- Carries the force of two nested springs to the tail of a hydraulic spool, without pushing it sideways.
- Datum: the spool's tail face at rest, distances toward the springs.
- The tail has a 90° conical mouth, 5.2 mm across.
- The housing has an 11 mm throat that opens at 15 mm into a 22 mm spring room. The part must not touch the room's floor at rest, or the spool loses its spring force.
- Outer spring: 14 inside, 21 outside, standing at 20.5. Inner spring: 8.8 inside, 13.2 outside, standing at 22.5. Both need centring.
- It follows the spool 2.5 mm toward the springs, under up to 850 N.
- Oil must move freely between spring room and throat, or the spool locks.
- Mineral oil, -10 to +60 °C; 5,000 a year.

A ball in a cone passes on force but no tilt, so the 6 mm stem ends in a ball of the same diameter. It touches the 90° mouth on a 4.2 mm circle.

At the other end a skirt, 21.8 across and 5 long, slides in the 22 mm room. It stops 0.5 mm short of the floor at rest, so the springs always reach the spool. Steps of 13.6 and 8.4 centre the two springs with 0.2 mm all round.

The skirt nearly fills the room, so oil breathes through a 3 mm hole down the middle and a 2.5 mm cross hole just below the skirt. The stem is weakest there: 850 N over 13.2 mm² is about 65 N/mm². C45 turns easily, and its ball can be induction hardened.

The part in CadQuery (millimetres):

```python
"""Spring seat. z = 0 is the face under the outer spring, 20.5 mm from the brief's datum, and +z points toward the springs.

TAIL_END and SEAT_AT are measured from the middle of the valve's body, negative toward the springs.
"""

from math import radians, sqrt, tan
import cadquery as cq

POINT = 118
SHOULDER = 31.5
TAIL_END = -20
MOUTH_D = 5.2
ROOM_D = 22
ROOM_FLOOR = 3.5
SEAT_D, SEAT_T, STEM_D = ROOM_D - 0.2, 5, 6  # its skirt guides it, and its stem ends in a ball
SEAT_AT = -SHOULDER - ROOM_FLOOR - 0.5 - SEAT_T
BREATHER_D, BREATHER_END, BREATHER_CROSS_D, BREATHER_AT = 3, -10, 2.5, -7.5  # the spring room breathes through the seat
STEP_D, STEP_L, SPIGOT_D, SPIGOT_L = 13.6, 2, 8.4, 6  # centre the two springs
SPIGOT_LINE = [(SPIGOT_D - 2, SPIGOT_L), (SPIGOT_D, SPIGOT_L - 1), (SPIGOT_D, STEP_L),
               (STEP_D - 0.6, STEP_L), (STEP_D, STEP_L - 0.3), (STEP_D, 0)]
BALL_AT = SEAT_AT - TAIL_END - MOUTH_D / 2 + STEM_D / sqrt(2)  # middle of the seat's ball, as it lies in the spool's mouth
STEM_LINE = [(STEM_D, BALL_AT), (STEM_D, -SEAT_T), (SEAT_D - 0.6, -SEAT_T), (SEAT_D, 0.3 - SEAT_T)]
SEAT_RIM = [(SEAT_D - 0.6, 0), (SEAT_D, -0.3)]


def point_length(d):
    return d / 2 / tan(radians(POINT / 2))


outline = SPIGOT_LINE + SEAT_RIM + STEM_LINE[::-1]
ball_r = STEM_D / 2

seat = (
    cq.Workplane("XZ")
    .moveTo(0, SPIGOT_L)
    .polyline([(d / 2, z) for d, z in outline], includeCurrent=True)
    .threePointArc((ball_r / sqrt(2), BALL_AT - ball_r / sqrt(2)), (0, BALL_AT - ball_r))
    .close()
    .revolve(360, (0, 0, 0), (0, 1, 0))
)

breather = (
    cq.Workplane("XZ")
    .polyline([
        (0, SPIGOT_L + BREATHER_D),
        (BREATHER_D / 2, SPIGOT_L + BREATHER_D),
        (BREATHER_D / 2, BREATHER_END + point_length(BREATHER_D)),
        (0, BREATHER_END),
    ])
    .close()
    .revolve(360, (0, 0, 0), (0, 1, 0))
)
breather_cross = (
    cq.Workplane("XZ", origin=(0, 0, BREATHER_AT))
    .circle(BREATHER_CROSS_D / 2)
    .extrude(STEM_D, both=True)
)

result = seat.cut(breather).cut(breather_cross)
```
